The round motor pods of a toy quadcopter have slots for an accessory that most owners won't fit at first, and each empty slot needs a filler. The pod's wall has an outer radius of 12.9 mm and is 0.9 mm thick. A slot spans 53 degrees of it and is 3.1 mm high. Inside, the room is free to a radius of 5 mm, except for a 3 mm post at a radius of 13.1 mm, 35 degrees to one side of the slot's middle. The filler carries no load, but it must stay in through knocks, go in from outside after the pod is closed, and come out again with a fingernail. Eight per craft make 800,000 a year.

Since the pod is already closed, the blank has to hold itself from outside. It is a curved band, 1 mm thick and 2.9 mm high, with a leg at each end that reaches in through the slot. Each leg has a barb that catches 0.35 mm behind the wall. On the way in, a ramp on the leg's tip presses it inward and the band springs. The barbs stay small enough to pass the post beside the slot.

The band stands 0.4 mm proud of the pod, but that is a square step with nothing behind it: the gaps round the band are 0.2 mm at most, and a fingernail is about 0.5 mm thick. With the step alone, the blank can't be prised out with a nail. So the end away from the post has a lip in the same flat outline, 1 mm thick, that reaches 1 mm past the slot and leaves 0.6 mm between itself and the pod. The lip stands 1.6 mm proud; a ramp leads up to it over the leg's root, where the band doesn't need to spring. Turned over, the same blank then suits a slot with its post on the other side. ABS is springy enough for a few removals. The whole outline is one flat shape of constant height, so it moulds in a plain two-part tool, barbs and lip included.

The part in build123d (millimetres):

```python
"""Guard blank. The origin lies on the pod's axis, at the height of the craft's floor; x runs out through the slot's middle."""

import math
from functools import cache
from build123d import *

WALL = 0.9
SEAM = 29.5  # height at which the shells meet
POD_R = 12.9
GUARD_Z = 26.4
GUARD_SPAN = 53
GUARD_R = 13.3
BARB = 0.35
LIP = 1  # the lip's thickness, and its reach past the slot
LIP_GAP = 0.6  # room for a fingernail between lip and pod
GAP = 0.2


def polar(r, angle):
    return r * math.cos(math.radians(angle)), r * math.sin(math.radians(angle))


@cache
def make_guard_blank():
    """Fills one slot while no propeller guard is fitted. It is pushed in from outside: the band springs, and its two barbs catch behind the wall. A fingernail prises it out by the lip at its +y end, which goes away from the post."""
    inner, angle = GUARD_R - 1, GUARD_SPAN / 2 - 0.4
    x, y = polar(POD_R - WALL - 0.05, GUARD_SPAN / 2)  # the slot's inner corner
    leg = [polar(POD_R - WALL, angle), (x - 0.05, y - 0.05), (x - 0.5, y + BARB), (x - 0.8, y + BARB), (x - 2.1, y - 0.4), (x - 2.1, y - 1)]
    under = POD_R + LIP_GAP
    tip = GUARD_SPAN / 2 + math.degrees(LIP / under)
    # A ramp over the leg's root leads up to the lip
    lip = [polar(GUARD_R, angle - 7), polar(under + LIP, angle - 2), polar(under + LIP, tip), polar(under, tip), polar(under, angle), polar(GUARD_R, angle)]
    with BuildPart() as blank:
        with BuildSketch(Plane.XY.offset(GUARD_Z)):
            with BuildLine():
                ThreePointArc(polar(GUARD_R, -angle), (GUARD_R, 0), lip[0])
                Polyline(lip)
                root = (math.sqrt(inner**2 - (y - 1) ** 2), y - 1)
                for side in (1, -1):
                    Polyline([(a, side * b) for a, b in (polar(GUARD_R, angle), *leg, root)])
                ThreePointArc((root[0], -root[1]), (inner, 0), root)
            make_face()
        extrude(amount=SEAM - GAP - GUARD_Z, dir=(0, 0, 1))
    return blank.part


result = make_guard_blank()
```
